The battery of a driverless stacker slides out through an opening in the truck's side. This part closes that opening. Positions are x back from the mast's front and z above the floor, in mm.
- Opening: x 172 to 386, z 160 to 640, in a flat 6.35 plate.
- The plate has six M6 threads, at x 148 and 410 and at z 180, 400 and 620.
- The battery is held by its own screws and never leans on the cover.
- It must bear a 200 N push from a hand or knee.
- Stand no more than 10 mm out from the plate, screw heads included, since the truck passes close to racks.
- It is taken off by hand for battery service, in dry indoor air.
- Yearly need: 200.

Since it carries nothing but a push, the cover can be a flat sheet. I use 1.52 mm DC01, laser-cut, with broken edges for the hands that lift it off and a powder coat. It weighs 1.7 kg.

It lies on the outside of the plate, 282 mm wide and 520 high with 12 mm corners. The overlap is 34 mm at the sides, which puts the screw holes 10 mm inside the edge, and 20 mm above and below. The 6.6 mm holes let it find all six threads without fitting.

For the push I take a strip 214 mm high that spans the 214 mm opening. 200 N at its middle gives 10.7 N·m over 82 mm³, or 130 MPa. The real sheet is also held along its length, so it sees less. Low-headed M6 screws stand out about 3 mm, and the whole about 5.

CAD program (OpenSCAD, mm):

```openscad
// Battery hatch, drawn flat: y here is the brief's z, the height above the floor, and the sheet's thickness runs along z.

$fn = 96;

T2 = 1.52;
CLEAR_M6 = 6.6;
FLOOR_TOP = 160;
HATCH = [[172, 386], [FLOOR_TOP, 640]];  // the battery slides out on the far side
HATCH_LAP = [34, 20];
HATCH_SCREWS = [for (x = [HATCH[0][0] - 24, HATCH[0][1] + 24], z = [180, 400, 620]) [x, z]];
CORNER_R = 12;
eps = 0.01;


// A rectangular sketch between limits.
module frame(x, y, r = 0) {
    translate([x[0] + r, y[0] + r])
        offset(r = r)
            square([x[1] - x[0] - 2 * r, y[1] - y[0] - 2 * r]);
}


// Through holes along Z.
module holes(d, points) {
    for (p = points)
        translate([p[0], p[1], -eps])
            cylinder(d = d, h = T2 + 2 * eps);
}


difference() {
    linear_extrude(T2)
        frame(
            [HATCH[0][0] - HATCH_LAP[0], HATCH[0][1] + HATCH_LAP[0]],
            [HATCH[1][0] - HATCH_LAP[1], HATCH[1][1] + HATCH_LAP[1]],
            CORNER_R
        );
    holes(CLEAR_M6, HATCH_SCREWS);
}
```
